- Supports and locks one end of a jaw's pivot pin on a grapple's head.
- Datum: the outer face of the head's side plate, which is 10 mm thick and has a 54.4 mm hole.
- The pin is 39.75 mm in diameter and reaches 34 mm outward. A 10 x 60 mm spring pin crosses it 18 mm out, to stop it turning and sliding.
- The pin's other end floats in a like boss, without a cross hole, on the opposite side plate, 316 mm away inside. Both supports must line up after the head is welded.
- Load: 50 kN across the pin's end, many times an hour.
- Logs knock against it; mud and rain.
- 600 a year.

A 10 mm plate alone would put 50,000 / (40 × 10) = 125 MPa on the pin's edge, and the hole would soon wear oval. The boss is 34 mm long outside the plate, and a 54 mm spigot fills the plate's hole. Together they support the pin over 44 mm and cut the pressure to 28 MPa.

The spigot also centres the boss for welding. The body is 62 mm wide, so a 4 mm shoulder rests on the plate beside the weld. The same width hides the 60 mm spring pin, whose ends lie 1 mm below the surface, away from logs.

S355 tube is turned to shape and welds readily to the plate. The 40 mm bore is finished in line with the opposite support after welding, since the heat moves both. The 10 mm cross hole is drilled then too. A 2 mm chamfer breaks the outer rim.

The part in CadQuery (millimetres):

```python
"""Head boss."""

import cadquery as cq

HEAD_T = 10
PIN_D = 40
BOSS_D = 62
SPIGOT_D = 54
HEAD_BOSS = 34
HEAD_CROSS = 18
SPRING_PIN_D = 10

length = HEAD_BOSS
spigot = HEAD_T
cross = HEAD_CROSS
c = 1

skin = [
    (SPIGOT_D / 2 - 1, -spigot),
    (SPIGOT_D / 2, 1 - spigot),
    (SPIGOT_D / 2, 0),
    (BOSS_D / 2, 0),
    (BOSS_D / 2, length - 2),
    (BOSS_D / 2 - 2, length),
]
bore = [
    (PIN_D / 2 + c, length),
    (PIN_D / 2, length - c),
    (PIN_D / 2, c - spigot),
    (PIN_D / 2 + c, -spigot),
]

piece = cq.Workplane("XZ").polyline(skin + bore).close().revolve(360, (0, 0), (0, 1))

cross_hole = (
    cq.Workplane("YZ")
    .center(0, cross)
    .circle(SPRING_PIN_D / 2)
    .extrude(BOSS_D, both=True)
)

result = piece.cut(cross_hole)
```
